Two equal side strips carry the battery and boards in the rear hull of a robot fish. They hang from one bulkhead only, so everything slides out with it. Please design the strip.

Datum: the bulkhead's dry face, at the height of the hull axis. The bulkhead's hub has flats 60 mm apart, 12 mm long, with M4 threads 6 mm behind the datum, 12 above and below. A 6 mm deck lies between the strips, its underside 30 mm below the axis, with tabs 16 mm long centred at 45 and 97 mm. A battery board rests on top, 20 mm above the axis, on M3 screws at 51 and 99 mm, 33 mm from the hull's middle. A small charge board needs M3 screws at 65 mm, 11.5 above and below. Deck and load weigh under 0.5 kg. The tube's bore is 112 mm, and there are 147 mm free behind the datum. Two a year.

All but the two threads in the top edge is a flat outline with holes, so the strip is laser-cut from sheet; those two are drilled and tapped afterwards. The charge board's two holes, drawn at thread size, are cut at 2.5 mm and tapped M3. Acetal keeps live boards away from metal and takes M3 threads.

The sheet is 6 mm thick. With the inner face on the hub's flat, its middle lies 33 mm from the hull's centre, right under the battery board's screws, which go into threads 7.5 mm deep in the top edge.

The strip is 115 mm long and 56 mm high, from 36 below the axis to 20 above. Its lowest outer corner lies 51 mm from the axis, inside the bore's 56. Slots of 16.2 × 6.2 mm take the deck's tabs and leave 5.9 mm of edge beneath them. Two 4.5 mm holes fix it to the hub. With 0.5 kg some 80 mm out, shared by two strips, that pair carries about 200 / 24 = 8 N each. Two windows open the middle.

The part in CadQuery (millimetres):

```python
"""Rear rail: x = 35 is the bulkhead's dry face, y is up from the hull's axis, z runs through the sheet."""

import cadquery as cq

PITCH = {3: 0.5, 4: 0.7, 6: 1, 8: 1.25, 10: 1}  # by thread size; coarse, but for M10 x 1
CLEAR = {3: 3.4, 4: 4.5}
EDGE_THREAD = 7.5
CAP_WALL = 5
END_BULK_T = 30
HUB_L = 12
STRIP_T = 6
RAIL_Y = 30
RAIL_LOW = -36
REAR_RAIL_HIGH = 20
RAIL_CORNER = 3
RAIL_SCREW_Z, TAB_L, TAB_PLAY = 12, 16, 0.2
REAR_RAIL_X = (CAP_WALL + END_BULK_T, 150)  # the strips hang on the one bulkhead, and end free
DECK_Z = -30
REAR_DECK_TABS = (80, 132)
REAR_RAIL_WINDOWS, REAR_WINDOW_SPAN = [(56, 92), (108, 142)], (-17, 7)
BATTERY_BOARD_X = 110
BATTERY_HOLES = [(x, side * (RAIL_Y + STRIP_T / 2)) for x in (-24, 24) for side in (-1, 1)]
CHARGE_X = (488, 100)
CHARGE_HOLES = [(0, -11.5), (0, 11.5)]


def rounded_plate(x_span, y_span, corner):
    return (
        cq.Workplane("XY")
        .center(sum(x_span) / 2, sum(y_span) / 2)
        .rect(x_span[1] - x_span[0], y_span[1] - y_span[0])
        .extrude(STRIP_T)
        .edges("|Z")
        .fillet(corner)
    )


def tapped(body, plane, places, d, depth):
    """Blind threads, drilled three pitches deeper."""
    spots = plane.pushPoints(places)
    thread = spots.circle(d / 2).extrude(depth, combine=False)
    drill = spots.circle((d - PITCH[d]) / 2).extrude(depth + 3 * PITCH[d], combine=False)
    return body.cut(thread).cut(drill)


REAR_RAIL_SCREWS = [(REAR_RAIL_X[0] + HUB_L / 2, z) for z in (-RAIL_SCREW_Z, RAIL_SCREW_Z)]
BATTERY_BOARD_PLACES = [(BATTERY_BOARD_X + x, STRIP_T / 2) for x, y in BATTERY_HOLES if y > 0]
REAR_CHARGE_SCREWS = [(CHARGE_X[1] + u, z) for u, z in CHARGE_HOLES]

strip = rounded_plate(REAR_RAIL_X, (RAIL_LOW, REAR_RAIL_HIGH), RAIL_CORNER)
for window in REAR_RAIL_WINDOWS:
    strip = strip.cut(rounded_plate(window, REAR_WINDOW_SPAN, 2 * RAIL_CORNER))

tabs = (
    cq.Workplane("XY")
    .pushPoints([(x, DECK_Z + STRIP_T / 2) for x in REAR_DECK_TABS])
    .rect(TAB_L + TAB_PLAY, STRIP_T + TAB_PLAY)
    .extrude(STRIP_T)
)
rail_screws = cq.Workplane("XY").pushPoints(REAR_RAIL_SCREWS).circle(CLEAR[4] / 2).extrude(STRIP_T)
charge_screws = cq.Workplane("XY").pushPoints(REAR_CHARGE_SCREWS).circle(3 / 2).extrude(STRIP_T)
strip = strip.cut(tabs).cut(rail_screws).cut(charge_screws)

top_edge = cq.Workplane("XZ", origin=(0, REAR_RAIL_HIGH, 0))
strip = tapped(strip, top_edge, BATTERY_BOARD_PLACES, 3, EDGE_THREAD)

result = strip
```
